A prosthetic thumb bends on a bracket by its own built-in drive. Design the body that holds this drive and the hinge. 300 a year, used in sweat and rain.

Requirements, from the hinge axle and the thumb's middle plane:
- The bracket's lug is 10.4 mm wide, with a 3 mm axle in two flanged bushes of 4.5 mm. Its cheeks stand 17.4 mm apart.
- The bracket's wall is 4.8 mm in front of the axle and reaches some 10 mm below it. The thumb leans 9 to 74 degrees away from this wall.
- The gearmotor is 10 mm across and 38.5 mm long, 8.5 mm behind the axle, with its face 8.5 mm above it. An M2.5 set screw holds it 2.5 mm higher.
- The worm, 8.2 × 6 mm, sits level with the axle between 4.5 mm guides. It drives against a gear segment fixed in the lug, 4 mm wide, which reaches 5.7 mm from the axle.
- Six leads pass in a 2.7 mm tube, 3.8 mm aside and 2.4 mm behind. They leave the motor toward the front, 3.2 mm to the same side and 45.2 mm above the axle.
- A trim band with an 18.44 mm bore, centred 7 mm behind the axle, slides on from the tip. Over the hinge's ears it ends 7.2 mm above the axle.
- A plastic core covers the upper part from 15 mm, pinned by 1.5 mm at 49.5 mm.
- Grip torque is 0.78 N m; knocks reach 3.3 N m.

The band asks for a round body and the bracket for a narrow one, so the root is an 18.4 mm boss with flats milled on its lower part. Across the flats it measures 16.8 mm, 0.3 mm clear of each cheek. A 10.5 mm slot takes the lug and leaves ears 3.15 mm thick for the bushes.

When the thumb lies right back, its tail swings toward the bracket's wall. A square tail would strike it, so the underside is cut on a slant from just behind the axle, and the end is rounded.

The worm sits in a milled window whose end faces take the thrust. Above the boss, a tube with a 0.8 mm wall holds the motor. At 3.3 N m the closed tube, with a section modulus of 69 mm³, sees 48 MPa, little for 7075-T6. The tube's side slot is open at the mouth, so the motor goes in with its leads on. Everything is milled from five sides of one block, then anodised.

The part in CadQuery (millimetres):

```python
"""Thumb housing."""

import math
import cadquery as cq

SIDES = (1, -1)
LEAD_IN = 0.3
PIN_D = 1.5
MODULE = 0.6
WORM_PITCH_D, WORM_L = 7, 6
WORM_OD = WORM_PITCH_D + 2 * MODULE
MOTOR_Y, MOTOR_Z = 8.5, 8.5
WORM_PLAY = 0.03
GUIDE_D = 4.5
GUIDE_FLANGE = 0.5
WINDOW_W, WINDOW_L, WINDOW_FLOOR = 9.4, WORM_L + 2 * GUIDE_FLANGE + WORM_PLAY, 12.9  # each worm is ground to length for its window
SLOT_TOP = 6
SLOT_FLOOR = 5.7
BUSH_D = 4.5
BUSH_L = 2.3
BUSH_FLANGE_D = 5.2
WALL, LEAD_FLAT_Y = 0.8, 6.2
LEAD_BUSH_SEAT = 2.8
MOTOR_D, MOTOR_L, TOP, KEEL, LANE = 10, 38.5, 51.5, 1.2, (3.8, 2.4)
SET_SCREW, TERMINALS, LEAD_WINDOW, CAP_PIN = 11, 3.6, 2.6, 2
SEAT_TOP = 15
EAR_PLAY = 0.05
THUMB_BOSS_D, THUMB_BOSS_Y, THUMB_HALF, THUMB_LUG, THUMB_EAR_R, THUMB_END, THUMB_FLAT_TOP, TAIL_R = 18.4, 7, 8.4, 5.2, 4, -10.4, 7, 6
BAND_Z = (7.2, 15)


def polar(radius, angle):
    return radius * math.cos(math.radians(angle)), radius * math.sin(math.radians(angle))


def both(half):
    return -half, half


def block(x, y, z):
    size = [abs(b - a) for a, b in (x, y, z)]
    return cq.Workplane("XY", origin=(min(x), min(y), min(z))).box(*size, centered=False)


def rod(d, at, along, length):
    return cq.Workplane(cq.Plane(origin=at, normal=along)).circle(d / 2).extrude(length)


def lead_exit():
    """In the drive's frame: where the leads leave the motor's terminal board."""
    return LANE[0] - 0.6, LEAD_FLAT_Y, MOTOR_Z + MOTOR_L - TERMINALS / 2


def tube():
    """The motor's tube and the keel on its palm side."""
    radius, keel_x, keel_y = MOTOR_D / 2 + WALL, 1, KEEL - MOTOR_Y
    x, y = polar(radius, math.degrees(math.atan2(keel_y, keel_x) + math.acos(radius / math.hypot(keel_x, keel_y))))
    return (
        cq.Workplane("XY", origin=(0, MOTOR_Y, SEAT_TOP))
        .moveTo(-x, y)
        .lineTo(-keel_x, keel_y)
        .lineTo(keel_x, keel_y)
        .lineTo(x, y)
        .threePointArc((0, radius), (-x, y))
        .close()
        .extrude(TOP - SEAT_TOP)
    )


def drive_seats(body, face):
    """The motor's bore, the set screw's hole from a face, the worm's window and the seats of its guides."""
    bore = (
        cq.Workplane("XZ", origin=(0, MOTOR_Y, 0))
        .polyline([
            (0, THUMB_END),
            (GUIDE_D / 2, THUMB_END),
            (GUIDE_D / 2, MOTOR_Z),
            (MOTOR_D / 2, MOTOR_Z),
            (MOTOR_D / 2, TOP - LEAD_IN),
            (MOTOR_D / 2 + LEAD_IN, TOP),
            (0, TOP),
        ])
        .close()
        .revolve(360, (0, 0, 0), (0, 1, 0))
    )
    window = block(both(WINDOW_W / 2), (MOTOR_Y - WORM_OD / 2 - 0.4, WINDOW_FLOOR), both(WINDOW_L / 2)).edges("|Y").fillet(1.55)
    screw = rod(2.5, (0, face, SET_SCREW), (0, 1, 0), MOTOR_Y - face)
    return body.cut(bore).cut(window).cut(screw)


def bush_seats(body, cheek, half):
    """Counterbored from outside for the bushes' flanges."""
    for side in SIDES:
        at, along = (side * half, 0, 0), (-side, 0, 0)
        body = body.cut(rod(BUSH_D, at, along, half))
        body = body.cut(rod(BUSH_FLANGE_D + 0.1, at, along, half - cheek - EAR_PLAY - BUSH_L))
    return body


def lead_way(body):
    """The slot over the motor's terminals, and the tunnel to the knuckle."""
    # The slot is open to the tube's mouth, so that the motor slides in with its leads standing out.
    x, y, z = lead_exit()
    slot = block((x - LEAD_WINDOW / 2, x + LEAD_WINDOW / 2), (0, y), (z - 3.4, TOP + 1)).edges("|Y and <Z").fillet(1.04)
    tunnel = rod(LEAD_BUSH_SEAT, (LANE[0], LANE[1], THUMB_END), (0, 0, 1), SEAT_TOP - THUMB_END)
    return body.cut(slot).cut(tunnel)


back = THUMB_BOSS_Y + THUMB_BOSS_D / 2
boss = (
    cq.Workplane("XZ", origin=(0, THUMB_BOSS_Y, 0))
    .moveTo(0, THUMB_END)
    .lineTo(THUMB_BOSS_D / 2 - TAIL_R, THUMB_END)
    .tangentArcPoint((THUMB_BOSS_D / 2, THUMB_END + TAIL_R), relative=False)
    .lineTo(THUMB_BOSS_D / 2, SEAT_TOP)
    .lineTo(0, SEAT_TOP)
    .close()
    .revolve(360, (0, 0, 0), (0, 1, 0))
)
ears = block(both(THUMB_HALF), (-THUMB_EAR_R, THUMB_BOSS_Y), (-THUMB_EAR_R - 1, BAND_Z[0])).edges("|Z and <Y").fillet(1.2)
side_outline = (
    cq.Workplane("YZ")
    .polyline([
        (-THUMB_EAR_R, SEAT_TOP),
        (-THUMB_EAR_R, -THUMB_EAR_R),
        (4.7, -THUMB_EAR_R),
        (14.8, THUMB_END),
        (back + 0.2, THUMB_END),
        (back + 0.2, SEAT_TOP),
    ])
    .close()
    .extrude(12, both=True)
    .edges(cq.selectors.NearestToPointSelector((0, -THUMB_EAR_R, -THUMB_EAR_R)))
    .fillet(THUMB_EAR_R)
    .edges(cq.selectors.NearestToPointSelector((0, 4.7, -THUMB_EAR_R)))
    .fillet(2.1)
)

part = boss.union(ears).intersect(side_outline)
for side in SIDES:
    part = part.cut(block((side * THUMB_HALF, side * 12), both(back), (THUMB_END, THUMB_FLAT_TOP)))
part = part.union(tube())
part = part.cut(block(both(THUMB_LUG + EAR_PLAY), (-THUMB_EAR_R, SLOT_FLOOR), (THUMB_END, SLOT_TOP)))
part = bush_seats(part, THUMB_LUG, THUMB_HALF)
part = drive_seats(part, back - THUMB_BOSS_D)
part = lead_way(part)
part = part.cut(rod(PIN_D, (0, 0, TOP - CAP_PIN), (0, 1, 0), 20))

result = part
```
